Between robot base and cabinet we need one load-carrying base for the cabinet. Datum: its middle, x left, y rearward; z 0 is its underside.

It rests on four M10 mounts at (±205, ±310), 1 mm above the base's cover. Cabinet feet stand on it, held by M8 at (±108, −177) and (±82, 120), and located by their 6.5 mm holes on 6 mm dowels at (±108, −158). Also attached: a shroud, M4 at (±160, −198) and (±160, 165); lifting handles, M5 at (±200, −80) and (±200, −10); a cable coupling, M4 at (±38, 220).

Plugs rise to z 17 at (168, −279), (139, −279), (172, −156) and (172, −126), with an aerial lead at (119, −279). Their leads need room to lie in loops on the cover.

Cabinet and goods weigh 55 kg; allow 2 g, and 150 N sideways at the cabinet's top, 650 mm up. 100 a year.

Everything attaches on one level, so a flat plate does the job without welding or distortion. I choose 10 mm 5052, laser-cut to 450 x 660 mm. That thickness gives M5 threads two diameters of depth. It also takes an M8 countersink 4.5 mm deep with 5.5 mm left under it. The heads must be flush, since the cover is only 1 mm below.

A window at the front and a larger one in the middle clear the plugs and give their leads space to lie in loops. A third surrounds the coupling's tongue at the rear. The metal left between them forms bands under the cabinet's feet and out to the mounts, whose 11 mm holes keep 14.5 mm of edge.

I estimate 0.5 mm of sag and 33 MPa laden, or 66 MPa at 2 g, when the plate just reaches the cover; a load test must confirm it. The dowel holes are reamed for a press fit, and the dowels bring the cabinet back to within about 0.25 mm.

CAD program (FreeCAD, mm):

```python
"""Adapter plate, drawn at its height above the floor: its underside, the brief's z 0, lies at z 353. Laden, it sags 0.5 at 33 MPa, and 150 N at the cabinet's top roll it by 0.1 degrees."""

import math

import FreeCAD as App
import Part
from FreeCAD import Vector

MOUNT_X = 205
MOUNT_Y = 310
MOUNT_TOP = 353
PLATE_T, PLATE_SIZE = 10, (450, 660)
PLATE_TOP = MOUNT_TOP + PLATE_T
SHROUD_BLOCK_Y, SHROUD_SCREW_X = (-198, 165), 160
HANDLE_Y = -45
HANDLE_SCREWS = [(200, -35), (200, 35)]
RIB_T = 3
FRONT_RIB_Y = -190
REAR_RIB_Y = 130
FRONT_POST_X = 108
REAR_POST_X = 82
POST_BOLT_Y = 10
DOWEL_Y = 29
DOWEL_D = 6
POST_BOLT_SEAT = 9, 18  # hole and countersink for an ISO 10642 M8
COUPLING_Y = 220
COUPLING_SCREWS = [(-38, 0), (38, 0)]


def four(x, y):
    return [(x, y), (-x, y), (-x, -y), (x, -y)]


def holes(d, z, points):
    """Feature: holes over a range of z. A tapped hole has its thread's size."""
    return [Part.makeCylinder(d / 2, z[1] - z[0], Vector(x, y, z[0])) for x, y in points]


def pad(face, z):
    """Feature: a face extruded over a range of z."""
    return face.translated(Vector(0, 0, z[0])).extrude(Vector(0, 0, z[1] - z[0]))


def outline(points):
    """A polygon; the third number rounds that corner."""
    corners = [Vector(x, y, 0) for x, y, radius in points]
    arcs = []
    for i, corner in enumerate(corners):
        radius = points[i][2]
        back = (corners[i - 1] - corner).normalize()
        ahead = (corners[(i + 1) % len(corners)] - corner).normalize()
        half_angle = back.getAngle(ahead) / 2
        setback = radius / math.tan(half_angle)
        middle = (back + ahead).normalize() * (radius / math.sin(half_angle) - radius)
        arcs.append((corner + back * setback, corner + middle, corner + ahead * setback))
    edges = []
    for i, arc in enumerate(arcs):
        edges.append(Part.Arc(*arc).toShape())
        edges.append(Part.LineSegment(arc[2], arcs[(i + 1) % len(arcs)][0]).toShape())
    return Part.Face(Part.Wire(edges))


def rectangle(x, y, radius):
    return outline([(x[0], y[0], radius), (x[1], y[0], radius), (x[1], y[1], radius), (x[0], y[1], radius)])


def symmetric(half):
    return outline(half + [(-x, y, radius) for x, y, radius in half[::-1]])


def about(centre, half):
    return centre - half, centre + half


POSTS = [
    App.Placement(Vector(s * x, y, PLATE_TOP), App.Rotation(Vector(0, 0, 1), turn))
    for x, y, turn in ((FRONT_POST_X, FRONT_RIB_Y + RIB_T, 0), (REAR_POST_X, REAR_RIB_Y, 180))
    for s in (1, -1)
]
POST_BOLTS, DOWELS = (
    [tuple(post.multVec(Vector(0, y, 0)))[:2] for post in posts]
    for y, posts in ((POST_BOLT_Y, POSTS), (DOWEL_Y, POSTS[:2]))
)
HANDLE_FIXINGS = [(s * x, HANDLE_Y + y) for s in (1, -1) for x, y in HANDLE_SCREWS]
SHROUD_SCREWS = [(s * SHROUD_SCREW_X, y) for y in SHROUD_BLOCK_Y for s in (1, -1)]

z = (MOUNT_TOP, PLATE_TOP)
plate = pad(rectangle(about(0, PLATE_SIZE[0] / 2), about(0, PLATE_SIZE[1] / 2), 14), z)
plate = plate.cut(holes(11, z, four(MOUNT_X, MOUNT_Y)))
plate = plate.cut(pad(rectangle((-130, 186), (-298, -232), 14), z))  # these two hold the deck plugs and their leads' slack
plate = plate.cut(pad(outline([(188, -172, 12), (188, -108, 12), (160, -95, 20), (160, 86, 30), (-160, 86, 30), (-160, -143, 30), (130, -143, 20), (152, -172, 12)]), z))
plate = plate.cut(pad(symmetric([(55, 245, 12), (55, 185, 20), (165, 185, 30), (165, 305, 20)]), z))
plate = plate.cut(holes(POST_BOLT_SEAT[0], z, POST_BOLTS))
# 90 degree countersinks, open at the underside
seat_radius = POST_BOLT_SEAT[1] / 2
plate = plate.cut([Part.makeCone(seat_radius, 0, seat_radius, Vector(x, y, MOUNT_TOP)) for x, y in POST_BOLTS])
plate = plate.cut(holes(5, z, HANDLE_FIXINGS))
plate = plate.cut(holes(4, z, SHROUD_SCREWS + [(x, COUPLING_Y + y) for x, y in COUPLING_SCREWS]))
plate = plate.cut(holes(DOWEL_D, z, DOWELS))

result = plate
Part.show(result)
```
